Background: a spraying drone's two-blade folding propeller needs a lower half that bolts to the motor and holds both blades' pivot pins. Origin on the shaft's axis at the motor's top face; blades along x.

- Motor: 9.98 mm pilot, 2 mm high; four M3 threads at (±8, ±13).
- Blade pins: 6 mm, upright, at x ±41, held above by a separate strap.
- Blade eyes: 21 mm across and 10 mm thick, with a 1.5 mm rubber washer below, squeezed to 1.2 mm, and a 0.8 mm washer above. They swing by up to 114 degrees.
- Strap: 18 mm wide; 8 mm seats, 2.5 mm deep, at x ±23.5, each round a clearance hole for an M5 screw.
- The motor screws must go in with the strap fitted, so that a balanced propeller is changed whole.
- Each blade pulls outward with 2.0 kN, half of it here. Drive torque is 3.2 N m.
- Outdoors, wet with pesticide; 3,000 a year.

Pins, strap and motor pilot must agree closely or the propeller shakes, so I mill the hub from 6061 flat bar and finish pilot, pin sockets and spigots in one set-up. It is anodised against the pesticide.

A 4 mm plate lies on the motor and carries the pins in reamed sockets 3 mm deep, closed below. Across a socket about 70 mm² of plate remains, so 1,000 N makes 14 MPa.

Two 11 mm posts rise to 16 mm: plate, squeezed washer, eye and upper washer added up. They clear the blade eyes by 1.5 mm. A 7.96 mm spigot on each enters the strap's seat with 0.02 mm a side, which keeps the pins upright. The M5 threads run through the posts. An 11 mm high bar joins them, stiffens the plate and swells to 15 mm round the pilot. The motor screws' heads stand just outside the strap's edge.

CAD program (FreeCAD, mm):

```python
"""Propeller hub."""

import math

import FreeCAD as App
import Part
from FreeCAD import Vector

CLEAR_3 = 3.4
PILOT_D = 10
HUB_JAW = 4
HUB_WIDE = 22
HUB_POST_D = 11
HUB_SCREWS = [(sx * 8, sy * 13) for sx in (1, -1) for sy in (1, -1)]
STRAP_SCREW_X = 23.5
BLADE_PIVOT = 41
PIN_D = 6
PIN_SOCKET_D = PIN_D + 0.02
HUB_SOCKET = 3
POST_SPIGOT_D = 7.96
POST_SPIGOT = 1.8
LEAD_CHAMFER = 0.3
HUB_BAR_WIDE, HUB_BAR_HIGH = 15, 11
BLADE_ROOT = 10
BLADE_WASHER = 0.8
FRICTION_FITTED = 1.2
HUB_HIGH = HUB_JAW + FRICTION_FITTED + BLADE_ROOT + BLADE_WASHER
SIDES = (1, -1)


def line(a, b):
    return Part.makeLine(Vector(*a, 0), Vector(*b, 0))


def arc(a, middle, b):
    return Part.Arc(Vector(*a, 0), Vector(*middle, 0), Vector(*b, 0)).toShape()


def extruded(edges, high):
    """The solid of a closed outline in plan, up from z = 0."""
    return Part.Face(Part.Wire(edges)).extrude(Vector(0, 0, high))


def hub_plate():
    x, y = BLADE_PIVOT, HUB_WIDE / 2
    slot = extruded([
        line((-x, -y), (x, -y)),
        arc((x, -y), (x + y, 0), (x, y)),
        line((x, y), (-x, y)),
        arc((-x, y), (-x - y, 0), (-x, -y)),
    ], HUB_JAW)
    long, wide = 2 * HUB_SCREWS[0][0] + 9, 2 * HUB_SCREWS[0][1] + 9
    block = Part.makeBox(long, wide, HUB_JAW, Vector(-long / 2, -wide / 2, 0))
    block = block.makeFillet(4.5, [e for e in block.Edges if abs(e.CenterOfMass.z - HUB_JAW / 2) < 0.01])
    plate = slot.fuse(block).removeSplitter()
    corners = [
        e for e in plate.Edges
        if abs(e.CenterOfMass.z - HUB_JAW / 2) < 0.01
        and abs(abs(e.CenterOfMass.y) - HUB_WIDE / 2) < 0.01
        and abs(e.CenterOfMass.x) < 20
    ]
    return plate.makeFillet(1.9, corners)


def hub_bar():
    """The bar between the posts, which swells round the pilot."""
    lean = math.asin((HUB_BAR_WIDE - HUB_POST_D) / 2 / STRAP_SCREW_X)
    swell, post = HUB_BAR_WIDE / 2, HUB_POST_D / 2
    wx, wy = swell * math.sin(lean), swell * math.cos(lean)
    ex, ey = STRAP_SCREW_X + post * math.sin(lean), post * math.cos(lean)
    tip = STRAP_SCREW_X + post
    return extruded([
        arc((ex, -ey), (tip, 0), (ex, ey)),
        line((ex, ey), (wx, wy)),
        arc((wx, wy), (0, swell), (-wx, wy)),
        line((-wx, wy), (-ex, ey)),
        arc((-ex, ey), (-tip, 0), (-ex, -ey)),
        line((-ex, -ey), (-wx, -wy)),
        arc((-wx, -wy), (0, -swell), (wx, -wy)),
        line((wx, -wy), (ex, -ey)),
    ], HUB_BAR_HIGH)


post, spigot, top = HUB_POST_D / 2, POST_SPIGOT_D / 2, HUB_HIGH + POST_SPIGOT
hub = hub_plate().fuse(hub_bar()).removeSplitter()

posts = []
for s in SIDES:
    x = s * STRAP_SCREW_X
    posts += [
        Part.makeCylinder(post, HUB_HIGH - HUB_BAR_HIGH, Vector(x, 0, HUB_BAR_HIGH)),
        Part.makeCylinder(spigot, POST_SPIGOT - LEAD_CHAMFER, Vector(x, 0, HUB_HIGH)),
        Part.makeCone(spigot, spigot - LEAD_CHAMFER, LEAD_CHAMFER, Vector(x, 0, top - LEAD_CHAMFER)),
    ]
hub = hub.fuse(posts)

holes = [Part.makeCylinder(PILOT_D / 2, HUB_BAR_HIGH)]
holes += [Part.makeCylinder(5 / 2, top, Vector(s * STRAP_SCREW_X, 0, 0)) for s in SIDES]  # M5
for s in SIDES:
    # A flat-bottomed hole, with a lead-in
    x, r = s * BLADE_PIVOT, PIN_SOCKET_D / 2
    holes += [
        Part.makeCylinder(r, HUB_SOCKET, Vector(x, 0, HUB_JAW - HUB_SOCKET)),
        Part.makeCone(r, r + LEAD_CHAMFER, LEAD_CHAMFER, Vector(x, 0, HUB_JAW - LEAD_CHAMFER)),
    ]
holes += [Part.makeCylinder(CLEAR_3 / 2, HUB_JAW, Vector(x, y, 0)) for x, y in HUB_SCREWS]

result = hub.cut(holes)
Part.show(result)
```
